Design the half-wheel for the front of a rubber track on a slope mower. Two of them, facing away from each other, make one wheel of 180 mm diameter.

Datum is the wheel's mid-plane. The hub is 48 mm in diameter where your part sits, with a shoulder 21.5 mm from the mid-plane on each side. Between the two halves run the track's guide horns: 40 mm wide overall and 14 mm deep from the track's inner face. They must find their way in without catching. A fork leg stands 53.5 mm from the mid-plane.

The track presses on a wheel with up to 3.6 kN. On a 45 degree bank the horns push sideways on one half with about 300 N near the rim. Mud and grit are constant. 1,600 a year.

A dished disc gives both things the track wants: a rim to run on and a flat face to guide the horns. At 1,600 a year, spinning it from 4 mm sheet needs only a former, where pressing would need a tool set.

The web sits against the hub's shoulder, so the two webs are 43 mm apart and leave 1.5 mm each side of the horns. The corner is 5 mm inside and 9 mm outside, which suits spinning and leads the horns in.

The side push bends the web at the hub: 300 N × 54 mm, spread over half the bore's edge (75 mm × 4²/6 = 200 mm³), gives about 81 MPa. The track's 3.6 kN bends it the same way: 1.8 kN on each rim, centred 12.5 mm outboard of the web's middle, adds 22.5 N m, or about 113 MPa. Together that is about 194 MPa against the 355 MPa at which S355 yields, a factor of 1.8 for knocks. Sheet of 3 mm would reach about 350 MPa and leave no margin, so the sheet is 4 mm. The rim is 20 mm deep and ends 12 mm short of the fork leg. The bore is 48.3 mm, to slip on before welding.

The model, in CadQuery:

```python
"""Idler cup. z = 0 is the web's face on the hub's shoulder, 21.5 mm from the wheel's mid-plane; +z points outward, to the fork leg."""

import cadquery as cq

IDLER_R = 90
HUB_D = 48
CUP_T = 4  # 3 would bring the web to its yield at the hub
CUP_R = 5
IDLER_CUP = (IDLER_R, 20)


def cup(radius, depth):
    bore = HUB_D / 2 + 0.15
    bend = CUP_R + CUP_T  # outside radius
    return (
        cq.Workplane("XZ")
        .moveTo(radius, depth)
        .lineTo(radius, bend)
        .tangentArcPoint((radius - bend, 0), relative=False)
        .lineTo(bore, 0)
        .lineTo(bore, CUP_T)
        .lineTo(radius - bend, CUP_T)
        .tangentArcPoint((radius - CUP_T, bend), relative=False)
        .lineTo(radius - CUP_T, depth)
        .close()
        .revolve(360, (0, 0, 0), (0, 1, 0))
    )


result = cup(*IDLER_CUP)
```
